Each arm of a waiter robot has a straight member between shoulder and elbow. It doesn't move, but it must not turn or work loose. Distances run from the floor of the shoulder's socket.

- Shoulder socket: 32.2 mm bore, 52 mm deep. An M8 set screw enters from above at 20 mm.
- Elbow socket: 32.2 mm bore, 29 mm deep, its floor at 186 mm. An M8 set screw enters from below at 170 mm.
- Each screw must fix the member's angle, hold it in, and take up the socket's play.
- Bending: 28 N m at the shoulder socket's mouth, 17 N m at the elbow.
- In full view of guests, beside food; wiped daily with damp cloths.
- 600 a year.

Between two sockets a plain tube is enough. Stainless 304 can be polished and left bare, so wiping has no paint to wear off. It is sawn to 185 mm, which leaves 0.5 mm to each socket's floor.

One 8.2 mm hole near each end, through one wall only, does three jobs. The M8 screw passes it, which fixes angle and depth, then presses on the inside of the far wall and pushes that into the socket. The holes are on opposite sides, at 20 and 170 mm, to suit the screws.

A tube of 186 mm would just fill the room between the floors, and that is too tight. A screw has only 0.1 mm each way in its hole, and a saw cut can be out by more; a tube that meets a floor too soon keeps the screw out. With the gaps, the screws alone set the depth. Measured from the tube's own shoulder end, the holes are at 19.5 and 169.5 mm.

The tube is 32 mm outside, which leaves 0.2 mm to slide in. Bending hardly matters: 28 N m on a 32 x 3 tube is 15 MPa. The 3 mm wall is there for the screws, whose points press on a small spot; it has to stay round so that the tube can be drawn out again.

The part in build123d (millimetres):

```python
"""Upper arm. Z runs from the shoulder socket's floor to the elbow, and +Y is the arm's upper side."""

from build123d import *

UPPER_ARM = 222
TUBE_D = 32
TUBE_WALL = 3
SHOULDER_SCREW_AT = 50
ELBOW_SCREW_AT = 22
GRUB_HOLE = 8.2
SHOULDER_FLOOR = 30
ELBOW_FLOOR = 6
END_GAP = 0.5  # to each socket's floor, so that the screws alone set the depth
UPPER_TUBE_L = UPPER_ARM - SHOULDER_FLOOR - ELBOW_FLOOR - 2 * END_GAP
FRONT = (0, -1, 0)
BACK = (0, 1, 0)
FROM_BASE = (Align.CENTER, Align.CENTER, Align.MIN)
FROM_TOP = (Align.CENTER, Align.CENTER, Align.MAX)


def seat(at, way, x=None):
    """A place at a point, with its Z along way."""
    return Plane(at, x_dir=x, z_dir=way).location


def tube(d, bore, length):
    with BuildPart() as piece:
        Cylinder(d / 2, length, align=FROM_BASE)
        Hole(bore / 2)
    return piece.part


def on_tube(z, way):
    return seat(Vector(way) * TUBE_D / 2 + (0, 0, z), way)


def upper_arm_holes():
    return [(on_tube(z, way), GRUB_HOLE, TUBE_D / 4) for z, way in ((SHOULDER_SCREW_AT - SHOULDER_FLOOR, BACK), (UPPER_ARM - SHOULDER_FLOOR - ELBOW_SCREW_AT, FRONT))]


length = UPPER_TUBE_L
holes = upper_arm_holes()

with BuildPart() as piece:
    with Locations((0, 0, END_GAP)):
        add(tube(TUBE_D, TUBE_D - 2 * TUBE_WALL, length))
    for mouth, d, depth in holes:
        with Locations(mouth):
            Cylinder(d / 2, depth, align=FROM_TOP, mode=Mode.SUBTRACT)

result = piece.part
```
